Between two neighbouring arm clamps, a drone's hub needs a side wall that also ties the clamps together. Datum: hub centre at tube height; x outward through the middle of the gap, z up.

- The clamps' centre lines lie at ±30 degrees. Each clamp is 40 mm wide, with its outer face at radius 130 mm. Their facing flanks have M3 threads 124 mm out along the arm, at z = ±6 mm.
- Decks lie at z = ±16 mm and must seat on the clamps, not on this part. Their edge here runs straight, 119.5 mm from the centre, to corners at y = ±33.5 mm, then slants outward to corners at (125.3, ±42.9) mm beside the clamps; the first pair is rounded to 15 mm, the second to 4 mm.
- A panel nut, 14 mm across flats and 2 mm thick, may sit under the upper deck at (110, -18.5) mm, at any turn.
- The decks take the arms' bending; allow 45 N of vertical shear between the clamps.
- It is exposed to dust and to knocks in handling.
- 300 are needed each year.

With 45 N to carry, this can be a thin shell. The 60 degree angle between its ends, and screws that run in along two directions, would need slides in a mould; at 300 a year I print it in PA12 powder.

It is 31.2 mm high, which leaves 0.4 mm to each deck, so the decks seat on the clamps. The outer wall is 2.2 mm thick and follows the deck's edge. Three ribs outside, 1.6 mm high at their rounded crests, and two inside, 4 mm thick, stiffen it against knocks. The inner ribs sit at mid-height and below, which keeps the upper part free for the nut; a round relief of 16.8 mm clears the nut's 16.2 mm corners at any turn.

Each end is a pad, 5.5 mm thick under the screw heads, with 3.4 mm holes. At 0.15 N m an M3 screw pulls 250 N, which is 15 MPa under its head; much more would crush the nylon.

CAD program (CadQuery, mm):

```python
"""Side block. Its origin is the middle of its outer wall, at the tubes' height."""

import math
import cadquery as cq

FACE_R = 130  # outer faces of the root clamps
DECK_GAP = 32
LOBE_W, LOBE_FILLET = 51, 4
WAIST_R, WAIST_L, WAIST_FILLET = 119.5, 67, 15
SOCKET_AT = (86, -71)
CLAMP_W = 40
SIDE_SCREW_X = -6
SIDE_SCREW_Z = 6
SIDE_WALL, INNER_RIB_W, NUT_RELIEF_D = 2.2, 4, 16.8
SIDE_PAD_L, SIDE_PAD_T, SIDE_HOLE, SIDE_COUNTERBORE = 11, 5.5, 3.4, 6.4
SIDE_PLAY = 0.4  # to each deck, so that the root clamps can shut
RIB_W, RIB_H, RIB_PITCH, RIB_L = 6, 2, 12, 78
PANEL_NUT_T = 2


def turned(x, y, angle):
    """The point x, y, turned about the hub's centre."""
    c, s = math.cos(math.radians(angle)), math.sin(math.radians(angle))
    return x * c - y * s, x * s + y * c


def rounded_polygon(corners):
    """A face through corners (x, y, radius)."""
    points = [corner[:2] for corner in corners]
    face = cq.Sketch().polygon([*points, points[0]])
    for x, y, radius in corners:
        if radius:
            face = face.reset().vertices(cq.selectors.NearestToPointSelector((x, y, 0))).fillet(radius)
    return face.reset()


def waist_corners():
    """The edge between two arms, for a side that faces +x."""
    x, y = turned(FACE_R, -LOBE_W / 2, 30)
    return [(x, -y, LOBE_FILLET), (WAIST_R, -WAIST_L / 2, WAIST_FILLET), (WAIST_R, WAIST_L / 2, WAIST_FILLET), (x, y, LOBE_FILLET)]


def side_screw_places():
    """Where the four screw heads bear in a side block that faces +x; each screw runs square into a clamp's flank."""
    return [cq.Location((-WAIST_R, 0, 0))
            * cq.Location((0, 0, 0), (0, 0, 1), 30 * i)
            * cq.Location((FACE_R + SIDE_SCREW_X, -i * (CLAMP_W / 2 + SIDE_PAD_T), z), (1, 0, 0), 90 * i)
            for i in (-1, 1) for z in (-SIDE_SCREW_Z, SIDE_SCREW_Z)]


inner, pad = WAIST_R - SIDE_WALL, FACE_R - SIDE_PAD_L
pad_y = (inner - pad * math.cos(math.radians(30))) / math.sin(math.radians(30))
end = [(*turned(FACE_R, -CLAMP_W / 2, 30), 0), (*turned(pad, -CLAMP_W / 2, 30), 0), (*turned(pad, -pad_y, 30), SIDE_WALL)]
corners = waist_corners() + end + [(x, -y, r) for x, y, r in reversed(end)]
(rib_x, rib_y), (socket_x, socket_y) = end[1][:2], turned(*SOCKET_AT, 30)

block = (
    cq.Workplane("XY")
    .placeSketch(rounded_polygon([(x - WAIST_R, y, r) for x, y, r in corners]))
    .extrude(DECK_GAP / 2 - SIDE_PLAY, both=True)
)
rib = rounded_polygon([(0, -RIB_W / 2, 0), (RIB_H, 0, SIDE_WALL), (0, RIB_W / 2, 0)])
for z in (-RIB_PITCH, 0, RIB_PITCH):
    block = block.union(cq.Workplane("XZ", origin=(0, 0, z)).placeSketch(rib).extrude(RIB_L / 2, both=True))

# Two ribs inside, from pad to pad, and room for the socket's nut at any turn
for z in (0, -RIB_PITCH):
    block = block.union(
        cq.Workplane("XY", origin=(rib_x - WAIST_R, 0, z))
        .box(inner - rib_x, 2 * rib_y, INNER_RIB_W, centered=(False, True, True))
    )
block = block.cut(
    cq.Workplane("XY", origin=(socket_x - WAIST_R, socket_y, DECK_GAP / 2))
    .circle(NUT_RELIEF_D / 2)
    .extrude(-(PANEL_NUT_T + SIDE_PLAY))
)

screw = (
    cq.Workplane("XY").circle(SIDE_COUNTERBORE / 2).extrude(SIDE_PAD_L)
    .union(cq.Workplane("XY").circle(SIDE_HOLE / 2).extrude(-SIDE_PAD_T))
)
for place in side_screw_places():
    block = block.cut(cq.Workplane(obj=screw.val().moved(place)))

result = block
```
